A small pallet takes a robot's control cabinet and welding source, about 61 kg together, from one hire to the next. Three of these pieces stand between its deck and its skids and make the room for the forks.

- Above: four deck boards, 130 mm wide and 22 thick, side by side at a pitch of 140 mm, nailed down with 3 × 60 mm nails.
- Below: a skid 70 mm wide and 22 mm thick, nailed from underneath with the same nails.
- The pieces stand at 435 mm pitch. A pallet truck runs in along them with forks 85 mm high and 540 mm across the pair, one fork on each side of the middle piece.
- Wet yards, dropped loads, rough floors.
- 900 a year.

The height comes from the truck. The skid gives 22 mm, so at least 63 mm more are needed for the forks to enter at all. An 80 mm bearer makes 102 mm, which leaves 17 mm for rough floors.

The length is that of the deck: three pitches of 140 mm and one board of 130 mm make 550 mm. The width is the skid's 70 mm, so both stand flush. A nail down the middle has 35 mm of wood on each side, more than ten times its thickness, and doesn't split the edge. Nails reach almost 40 mm into the bearer from either face, and 80 mm of height keeps the upper and lower ones from meeting.

Pine is cheap, holds nails and can be replaced in any yard. The piece is only sawn to length, with no notches or holes. The load presses it flat on the skid, at a stress too small to matter.

The part in build123d (millimetres):

```python
"""Pallet bearer."""

from functools import cache
from build123d import *

MIDDLE = (0, 0)


def spot(axis, centre, level):
    """The point at a level along an axis; centre holds the other two coordinates."""
    point = list(centre)
    point.insert("XYZ".index(axis), level)
    return tuple(point)


def way(axis, sign):
    return spot(axis, MIDDLE, 1 if sign > 0 else -1)


def plane(axis, level):
    return {"X": Plane.YZ.offset(level), "Y": Plane.XZ.offset(-level), "Z": Plane.XY.offset(level)}[axis]


def slab(axis, centres, size, a, b, r=0, mode=Mode.ADD):
    """Extrudes rectangles with corner radius r from level a to level b."""
    with BuildSketch(plane(axis, a)) as sketch:
        with Locations(*(centres if isinstance(centres, list) else [centres])):
            RectangleRounded(*size, r) if r else Rectangle(*size)
    extrude(sketch.sketch, amount=abs(b - a), dir=way(axis, b - a), mode=mode)


BEARER = (70, 550, 80)


def timber(size):
    with BuildPart() as part:
        slab("Z", MIDDLE, size[:2], 0, size[2])
    return part.part


@cache
def make_pallet_bearer():
    return timber(BEARER)


result = make_pallet_bearer()
```
